Under a 4 kg UAV hangs a streamlined pod that holds a camera turret at its nose, a battery and power electronics, and takes the belly landing: 520 N through its hangers, and 200 N forward from the battery. With the turret's roll axis at its mounting face as datum, the turret has four M3 screws at 45° on a 70 mm circle, a body that passes back through the face within 58 mm, and a ring of 105 mm bore, ending 12.5 mm ahead, that rolls ±135° and needs stops for its 5.5 mm screw head, which lies 43.2 below the axis at mid-roll and 30 to 33 ahead; two 4 mm cross pins, each with a sprung ball near its end, lie 111 and 247 aft, 56.5 above, between pylon walls 51.2 mm apart. The battery, 74 by 66 by 88 high, enters from below, centred 67 aft, on a hatch that seats 65 below, held by M4 screws 21 and 119 aft; an electronics deck of 60 by 84 mm needs four M3 threads at 51 by 75 mm, centred 179 aft and 49 below, reached from above; the battery's XT60 plug rises with the hatch into a floating socket 20 mm to the right, 112 aft and 21 below; an isolator key's XT60 socket sits in the right wall, 131 aft and 8 below; the turret's leads pass the battery on both sides, 46.5 out and 25 below; 60 a year, in light rain.

A curved shell with this many seats inside would need a costly mould for 60 a year, so it is sintered in PA12. The shell is 313 mm long, 116 wide and 122 deep, with 1.2 mm walls.

The turret's face is a 2.6 mm bulkhead with 8 mm deep bosses for brass inserts. A lip of 102 mm reaches into the rotating ring with 1.5 mm of gap, as a labyrinth against rain. Two posts there stop the turret's roll.

Four lugs, 4 mm thick and 10 wide, go up into the pylon. One pair may take all of the 520 N at touchdown, which is 16 MPa under a pin that bears on its full 4 mm, against the 48 MPa that sintered PA12 bears. The pin then presses on the bottom of the hole, where a groove for its ball would leave 1.4 mm of that width, and 46 MPa. So the groove runs along the top, 1.5 mm above the hole's axis, and the pins go in with the ball up.

The 1.2 mm roof is too weak for the lugs' roots, so each pair stands on a ring frame. With half the load on each lug, the ring bends with about 0.19 x 260 N x 57 mm = 2.8 N m. A frame 1.5 mm thick and 7 deep would see 150 MPa on the 19 mm³ of frame and skin. Both frames are therefore 8 mm thick and 7 deep: with 81 mm³ they see 35 MPa. The front one ends 113.5 mm aft, clear of the key's socket. At the belly the hatch's seat thins it to 3 mm and the battery's plug passes through it; even if it bends there like a hinge, the 0.19 only becomes 0.22, and the frame sees 40 MPa. The two frames weigh about 30 g. A drain hole behind the rear one empties the tail. The pin holes are drilled in a jig.

The belly opening is 78 by 70 mm with a lead-in for the battery's tray. Two buttresses pass the battery's forward push to the bulkhead. A 63 by 87 mm opening in the roof gives access to the deck.

The part in build123d (millimetres):

```python
"""Pod. X points left, Y aft and Z up; the turret's roll axis meets its mounting face at (0, 441, -75)."""

import math
from functools import cache
from build123d import *

WALL = 1.2
SLIP = 0.3  # between lug and pylon wall, and on each side of the key's socket
GUIDE = 2
FLOAT = 1
FAR = 200  # a cut that runs right through
CLEAR = {2: 2.4, 2.2: 2.5, 2.5: 2.9, 3: 3.4, 4: 4.5}  # clearance holes by screw size
DRAIN_D = 3
SIDES = (1, -1)  # left, right
PYLON_HALF = 27
PYLON_WALL = 1.4
POD_PINS = (552, 688)
POD_PIN_Z = -18.5
POD_PIN_HOLE = 4.2
LUG_X = (21.3, PYLON_HALF - PYLON_WALL - SLIP)
LUG_TOP = -10
POD_SECTION = (58, -144, -22, 2.2, 4.5)
POD_FRONT = [(430, 53, -128, -22, 2, 2), (436, 54, -136, -22, 2, 2.6), (445, 55.5, -142, -22, 2, 3.6), (458, 57, -144, -22, 2.1, 4.3), (478, *POD_SECTION), (485, *POD_SECTION)]
POD_REAR = [(654, *POD_SECTION), (660, *POD_SECTION), (688, 56, -143, -24, 2.2, 4.2), (711, 48, -137, -29, 2.2, 3.5), (728, 35, -125, -40, 2.1, 2.8),
            (739, 18, -106, -58, 2, 2.2), (743, 5, -90, -74, 2, 2)]
BULKHEAD_Y = 441
FRAMES, FRAME_DEPTH = ((546.5, 554.5), (684, 692)), 7  # under the lugs; the front one ends clear of the key's socket
BELLY_Z = -140
PAD_Y = (440, 597)
HATCH_SCREWS = (462, 560)
BATTERY = (74, 66, 88)
BATTERY_Y = 508
BAY_CENTRE = 620
DECK_Z = -124
POWER_BOARD = (60, 84)
DECK_HOLES = [(s * 25.5, t * 37.5) for s in SIDES for t in SIDES]
XT60 = (16, 8.2, 16)
CONTACT = (-20, 553, -96)  # the battery's plug meets its socket here as the hatch closes
KEY_AT, KEY_PANEL, KEY_SCREWS = (-56, 572, -83), 2.5, (-12.5, 12.5)  # the isolator key's socket, inside the right wall
BUTTRESS_X, BUTTRESS_T = 34, 1.6
LANE_X, LANE_Z, LANE_CLIPS = 46.5, -100, (535, 490)  # the turret's leads pass the battery here
DIAGONALS = (45, 135, 225, 315)
TURRET_Z = -75
RING_Y = 406
RING_WEB = 2
BASE_CIRCLE = 70
STOP_R = 43.2
STOP_ANGLE = 35


def both(half, middle=0):
    return middle - half, middle + half


def grown(span, by):
    return span[0] - by, span[1] + by


def polar(radius, angle):
    return radius * math.cos(math.radians(angle)), radius * math.sin(math.radians(angle))


def slab(xs=both(5 * FAR), ys=both(10 * FAR), zs=both(FAR), r=0):
    """A block between limits, its upright corners rounded by r."""
    low, high = zip(*map(sorted, (xs, ys, zs)))
    block = Solid.make_box(*(b - a for a, b in zip(low, high)), Plane(low))
    return block.fillet(r, block.edges().filter_by(Axis.Z)) if r else block


def rod(d, x, y, z):
    """A cylinder along the one coordinate that is given as (from, to)."""
    a, b = (Vector(*(v[k] if isinstance(v, tuple) else v for v in (x, y, z))) for k in (0, 1))
    return Solid.make_cylinder(d / 2, (b - a).length, Plane(a, z_dir=b - a))


def cut(*solids):
    for solid in solids:
        add(solid, mode=Mode.SUBTRACT)


def prism(plane, points, half):
    """A polygon in a plane, drawn out to both sides."""
    face = Face(Wire.make_polygon([plane.offset(-half).from_local_coords(p) for p in points]))
    return Solid.extrude(face, plane.z_dir * 2 * half)


def hoops(rows, inset=0):
    """The rounded sections of a body along Y, or of the room that lies inset under its skin."""
    wires = []
    for k, (y, half, bottom, top, above, below) in enumerate(rows):
        a, b = rows[max(k - 1, 0)], rows[min(k + 1, len(rows) - 1)]
        wide, low, high = (inset * math.hypot(1, (b[i] - a[i]) / (b[0] - a[0])) for i in (1, 2, 3))
        points = []
        for angle in range(0, 361, 10):
            c, s = polar(1, angle)
            n, deep = (above, high) if s > 0 else (below, low)
            reach = (abs(c) ** n + abs(s) ** n) ** (-1 / n)
            points.append(Vector((half - wide) * c * reach, y, (bottom + top) / 2 + ((top - bottom) / 2 - deep) * s * reach))
        heads = [Vector(0, 0, 1).rotate(Axis.Y, -angle) for angle in range(0, 361, 90)]
        wires.append(Wire([Edge.make_spline(points[9 * q:9 * q + 10], heads[q:q + 2], parameters=list(range(10))) for q in range(4)]))
    return wires


def lofted(rows, inset=0):
    return Solid.make_loft(hoops(rows, inset))


def pod_barrel(ys, inset):
    return Solid.extrude(Face(hoops([(y, *POD_SECTION) for y in ys], inset)[0]), (0, ys[1] - ys[0], 0))


@cache
def pod_body(inset=0):
    return lofted(POD_FRONT, inset) + pod_barrel((POD_FRONT[-1][0], POD_REAR[0][0]), inset) + lofted(POD_REAR[:-1] if inset > 0 else POD_REAR, inset)


SERVICE_OPENING = (both(POWER_BOARD[0] / 2 + 1.5), both(POWER_BOARD[1] / 2 + 1.5, BAY_CENTRE))
BASE_SCREWS = [polar(BASE_CIRCLE / 2, a) for a in DIAGONALS]


def round_contact(room, zs):
    return slab(both(XT60[0] / 2 + room, CONTACT[0]), both(XT60[1] / 2 + room, CONTACT[1]), zs)


nose, lip, between_stops = POD_FRONT[0][0], 102, CenterArc((0, 0), STOP_R, 90 - STOP_ANGLE, 2 * STOP_ANGLE)
opening, pack_front, contact_top = (both(BATTERY[0] / 2 + 2), both(BATTERY[1] / 2 + 2, BATTERY_Y)), BATTERY_Y - BATTERY[1] / 2, CONTACT[2] + XT60[2]
way_in, (key_x, key_y, key_z) = [both(size / 2 + GUIDE, at) for size, at in zip(XT60[:2], CONTACT)], KEY_AT
with BuildPart() as room:
    add(pod_body(WALL) & slab(ys=(BULKHEAD_Y + 2.6, POD_REAR[-2][0] - 2)))
    cut(slab(ys=(nose, PAD_Y[1] + 2), zs=(-FAR, BELLY_Z + 1.6)))
    cut(*(slab(ys=ys) - pod_body(FRAME_DEPTH) for ys in FRAMES))  # ring frames carry the lugs
    for x, y in ((s * LANE_X, y) for s in SIDES for y in LANE_CLIPS):
        cut(slab((0.88 * x, 2 * x), both(1, y), both(6, LANE_Z)) - rod(7, x, both(2, y), LANE_Z) - slab(both(0.8, x), zs=(LANE_Z, 0)))
    cut(*(rod(9, x, (nose, BULKHEAD_Y + 8), TURRET_Z + z) for x, z in BASE_SCREWS))
    cut(*(rod(10, 0, y, (-FAR, BELLY_Z + 8)) for y in HATCH_SCREWS), *(rod(8, x, BAY_CENTRE + y, (-FAR, DECK_Z)) for x, y in DECK_HOLES))
    cut(slab(*(grown(span, GUIDE + WALL) for span in opening), (-FAR, BELLY_Z + GUIDE + WALL), r=4))  # coaming
    for s in SIDES:  # buttresses take the pack's cell holders to the bulkhead in a hard stop
        cut(slab(both(BUTTRESS_T / 2, s * BUTTRESS_X), (nose, pack_front - 1)) - slab(ys=(BULKHEAD_Y + 12, pack_front), zs=(LANE_Z - 5, TURRET_Z + 5)))
        cut(slab(both(3, s * BUTTRESS_X), (opening[1][0] - WALL, pack_front - 0.6)))
    cut(round_contact(GUIDE + WALL, (-FAR, contact_top + 2)) - slab(way_in[0], zs=(BELLY_Z + 8, CONTACT[2])))  # the battery socket's tower
    cut(slab((-FAR, key_x), both(18, key_y), both(9, key_z)))
with BuildPart() as pod:
    add(pod_body())
    for y in POD_PINS:  # lugs up into the pylon
        for s in SIDES:
            lug = slab([s * x for x in LUG_X], both(5, y), (-45, LUG_TOP))
            add(lug.chamfer(2.5, None, lug.faces().sort_by(Axis.Z)[-1].edges().sort_by(Axis.X)[::s][1:]))
        cut(rod(POD_PIN_HOLE, both(FAR), y, POD_PIN_Z), rod(2.6, both(FAR), y, POD_PIN_Z + 1.5))  # the groove for the pin's ball is on top, as a landing loads the bottom
    add(rod(lip, 0, (nose - 6, nose + 1), TURRET_Z))  # labyrinth lip inside the roll ring
    cut(room.part, rod(lip - 2 * WALL, 0, (RING_Y, BULKHEAD_Y), TURRET_Z), rod(60, 0, (nose, BULKHEAD_Y + 10), TURRET_Z))
    for s in SIDES:  # roll stops
        x, z = polar(STOP_R, 90 + s * STOP_ANGLE)
        add(rod(5.4, x, (RING_Y + RING_WEB + 1, BULKHEAD_Y), TURRET_Z + z))
    with BuildSketch(Plane((0, BULKHEAD_Y, TURRET_Z), x_dir=(1, 0, 0), z_dir=(0, -1, 0))):  # a curved web braces the stops
        SlotArc(between_stops, 2)
    extrude(amount=BULKHEAD_Y - RING_Y - RING_WEB - 1)
    cut(slab(ys=(nose, PAD_Y[1] + 0.5), zs=(-FAR, BELLY_Z)))  # the hatch's seat
    for spans in (opening, way_in):  # lead-ins for the tray and the plug
        mouth = slab(*(grown(span, GUIDE) for span in spans), both(GUIDE - 0.1, BELLY_Z), r=2.4 + GUIDE)
        cut(mouth.chamfer(GUIDE - 0.1, None, mouth.faces().sort_by(Axis.Z)[-1].edges()))
    cut(slab(*opening, (-FAR, BELLY_Z + 20), r=2.4), prism(Plane.YZ, [(opening[1][0], BELLY_Z + 5), (opening[1][0], BELLY_Z + 20), (pack_front, BELLY_Z + 28), (pack_front, BELLY_Z + 5)], opening[0][1]))
    cut(round_contact(FLOAT, (-FAR, contact_top)), slab(way_in[0], (BATTERY_Y, way_in[1][1]), (-FAR, CONTACT[2])))
    cut(round_contact(-1.5, (CONTACT[2], TURRET_Z)), slab(both(2, CONTACT[0]), (CONTACT[1], CONTACT[1] + XT60[1]), (CONTACT[2], TURRET_Z)))  # the socket's leads lay in from behind
    add(slab((key_x - KEY_PANEL, key_x), both(18, key_y), both(9, key_z)))  # the isolator key's panel
    cut(slab((-FAR, key_x), both(XT60[0] / 2 + SLIP, key_y), both(XT60[1] / 2 + SLIP, key_z)), *(rod(CLEAR[2.5], (-FAR, key_x), key_y + y, key_z) for y in KEY_SCREWS))
    cut(*(rod(DRAIN_D, 0, y, (-FAR, BELLY_Z + 3)) for y in (PAD_Y[1] + 6, POD_REAR[1][0] + 3, FRAMES[1][1] + 3)))  # the last one drains the tail
    cut(slab(*SERVICE_OPENING, (TURRET_Z, 0), r=4))
    cut(*(rod(4, x, (BULKHEAD_Y, BULKHEAD_Y + 8), TURRET_Z + z) for x, z in BASE_SCREWS))
    cut(*(rod(5, 0, y, (BELLY_Z, BELLY_Z + 8)) for y in HATCH_SCREWS), *(rod(4, x, BAY_CENTRE + y, (DECK_Z - 7.5, DECK_Z)) for x, y in DECK_HOLES))

result = pod.part
```
